The back of a robot's base has an opening, 124 mm high and 64 wide, that must be closed by a plate carrying the main connector, 400 a year. From the opening's middle, the base offers a flat face that reaches 78 mm up, 80 down and 50 to each side, with M4 threads 142 apart in height and 86 across; the connector's flange is 141 by 76 mm and 4.5 thick with M4 clearance holes at 132 by 62, and its two inserts fill 100 by 48 mm and are wired from inside. Heavy cables are plugged in and pulled out, the air is dusty, and the plate must be earthed through its screws.

A flat plate does all of this, so I laser cut it from 5052 aluminium, 156 by 98 mm, and paint it.

The connector's screws decide the thickness. They need threads in the plate itself, because the base's face lies right behind them and leaves no room for nuts. At 5 mm an M4 thread has more than one diameter to hold the pull of the plug. The screws are M4 x 10: past a 0.9 mm toothed washer and the 4.5 mm flange they reach 4.6 mm into the plate. Screws of 12 mm would strike the base and push the plate off it.

The window is 112 by 52 mm, which frees both inserts and their wires and still leaves metal round the four tapped holes. The plate's own screws go through 4.5 mm holes at 142 by 86 mm. There an 8 mm washer just clears the connector's flange, by 1 mm at the side, so the connector can come off without the plate. Toothed washers under the heads bite through the paint and make the earth contact.

CAD program (FreeCAD, mm):

```python
"""Rear panel. The origin is the opening's middle on the base's face; x points up and z out of the base."""

import FreeCAD as App
import Part
from FreeCAD import Vector

CLEAR = {3: 3.4, 4: 4.5, 5: 5.5, 6: 6.6}
PANEL_T = 5


def oblong(width, height, radius):
    box = Part.makeBox(width, height, PANEL_T, Vector(-width / 2, -height / 2, 0))
    upright = [e for e in box.Edges if e.BoundBox.ZLength > PANEL_T / 2]
    return box.makeFillet(radius, upright)


def corners(width, height):
    return [Vector(a * width / 2, b * height / 2, 0) for a in (1, -1) for b in (1, -1)]


def holes(places, d):
    return [Part.makeCylinder(d / 2, PANEL_T + 2, place - Vector(0, 0, 1)) for place in places]


PANEL_H, PANEL_W, PANEL_BOLTS, SOCKET_BOLTS, PANEL_WINDOW = 156, 98, (142, 86), (132, 62), (112, 52, 9)

PANEL_TAPS = holes(corners(*SOCKET_BOLTS), 4)

panel = oblong(PANEL_H, PANEL_W, 6).cut(oblong(*PANEL_WINDOW))
result = panel.cut(holes(corners(*PANEL_BOLTS), CLEAR[4]) + PANEL_TAPS)
Part.show(result)
```
